Two belt drives in a robot arm each need a carrier that holds the motor and lets it slide to tension the belt. Datum: the motor shaft's nominal axis; x along the belt.

- Motor: 60 mm square, pilot Ø50 × 3 mm, four M5 screws from the motor's side on Ø70, at 45°.
- Casting: four M5 threads at x ±20, y ±38 mm. The opening between them is 64 mm high.
- In one drive the motor sits on the casting's side of the carrier, in the other on the far side. The same piece must fit both.
- Sliding: at least 2 mm each way along x.
- A Ø14 eccentric, 1.5 mm off centre, pushes the edge. Its screw stands at x −39, y −37.5.
- Room: 92 mm across the belt.
- Peak belt pull: 160 N.
- 1,200 a year.

The eccentric fixes one edge: 39 − 7 = 32 mm from the shaft. Made symmetrical, the plate is 64 mm wide, and 88 mm high to reach past the casting's threads. Symmetry and two flat faces let it work either way round.

It is milled from 6061-T6, 8 mm thick. The Ø50 bore goes right through, with a lead-in on the motor's face, so pilot and bore are cut in the same set-up. The four motor threads also go through.

The slots are 5.5 mm wide and let the plate move 2.5 mm each way, more than the eccentric's 1.5 mm. At y ±38 a 10 mm washer ends 3 mm clear of the motor's body, so the screws can be tightened from the motor's side. The belt's 160 N is little for four M5 screws to hold by friction.

CAD program (CadQuery, mm):

```python
"""Motor plate."""

import cadquery as cq

LEAD = 0.5  # lead-in of seats and spigots
CLEARANCE = {3: 3.4, 4: 4.5, 5: 5.5, 6: 6.6, 8: 9, 10: 11, 12: 13.5}

MOTOR_PILOT, MOTOR_CIRCLE, MOTOR_SCREW = 50, 70, 5
PLATE_SIZE, PLATE_T, PLATE_SLOTS, PLATE_TRAVEL = (64, 88), 8, (20, 38), 5  # motor plates

plate = (
    cq.Workplane("XY")
    .box(*PLATE_SIZE, PLATE_T, centered=(True, True, False))
    .edges("|Z")
    .fillet(4)
    .faces(">Z")
    .workplane(origin=(0, 0, PLATE_T))
    .hole(MOTOR_PILOT)
)

# the pilot's lead-in
plate = (
    plate.faces("<Z")
    .edges("%CIRCLE")
    .edges(cq.selectors.RadiusNthSelector(-1))
    .chamfer(LEAD)
)

plate = (
    plate.faces(">Z")
    .workplane(origin=(0, 0, PLATE_T))
    .rarray(2 * PLATE_SLOTS[0], 2 * PLATE_SLOTS[1], 2, 2)
    .slot2D(PLATE_TRAVEL + CLEARANCE[5], CLEARANCE[5])
    .cutThruAll()
)

# Tapped holes
plate = (
    plate.faces(">Z")
    .workplane(origin=(0, 0, PLATE_T))
    .polarArray(MOTOR_CIRCLE / 2, 45, 360, 4)
    .hole(MOTOR_SCREW)
)

result = plate
```
